The adjusting screw of a pair of dividers; a nut on it draws the two legs together.

- Datum: centre of the post that holds the screw on the far leg. That post is an upright round, 6.5 mm in diameter, with a 3.2 mm cross bore and a 90° countersink, 5.4 mm across level with the crown of its outer face. Nothing may stand proud of that face.
- The screw may not turn or shift in this post.
- A second post, 6.5 mm thick with a 3.2 mm bore, slides along the screw. Its centre is 8.6 to 46.5 mm from the datum.
- Beyond it come a sleeve and nut, 15.5 mm long together. The nut is M3 × 0.5.
- A stop with the same thread takes the last 3 mm.
- Load: up to 170 N of pull and 0.1 N·m of twist.
- Damp hands, oil and chips.
- 10,000 a year.

Length follows from the stack at full opening. The head sits 0.5 mm below the crown of the post's face, 2.75 mm from the datum, so 2.75 + 46.5 + 3.25 + 15.5 + 3 = 71 mm.

A 3.8 mm head with a 90° underside seats in the countersink and takes the pull. Behind it, a knurled neck, 3.3 mm across and reaching 4 mm from the head's face, is pressed into the 3.2 mm bore and stops the screw turning. The neck is wider than the thread, so the thread passes through the same bore freely at assembly.

The post's face curves away at the head's two sides. A head 4 mm across with a square rim would stand proud there: its rim would lie √(2² + 2.75²) = 3.40 mm from the post's axis, 0.15 mm outside the post's 3.25 mm radius. So the head is 3.8 mm across, and its rim, 0.3 mm high, is chamfered away at 45°. That leaves a face 3.2 mm across, whose edge lies √(1.6² + 2.75²) = 3.18 mm from the axis, inside the post's face. The seat bears the 170 N at about 61 MPa.

The thread's core of about 2.4 mm carries 170 N at roughly 38 MPa, so plain steel is enough. I use C10C, a cold-heading steel. The head is formed from wire, and thread and knurl are rolled, which leaves smooth flanks for the nut to slide over. The tip is chamfered 0.3 mm to start nut and stop. Blackening and oil hold off rust.

The part in CadQuery (millimetres):

```python
"""Screw."""

import cadquery as cq

THREAD = 3
SCREW_L = 71
SCREW_HEAD_D = 3.8
SCREW_RIM = 0.3                     # chamfered away at 45 degrees, to stay inside the post's round face
KNURL_D, KNURL_L = 3.3, 4           # a knurled neck, pressed into the post that holds the screw
EDGE = 0.3


def screw_outline(shank, point):
    """Half its section, from the head at z = 0."""
    head, neck = SCREW_HEAD_D / 2, KNURL_D / 2
    return [(0, 0), (head - SCREW_RIM, 0), (head, SCREW_RIM), (neck, SCREW_RIM + head - neck), (neck, KNURL_L), (shank / 2, KNURL_L + 2 * EDGE),
            (shank / 2, SCREW_L - EDGE), (shank / 2 - point, SCREW_L), (0, SCREW_L)]


result = (
    cq.Workplane("XZ")
    .polyline(screw_outline(THREAD, EDGE))
    .close()
    .revolve(360, (0, 0, 0), (0, 1, 0))
)
```
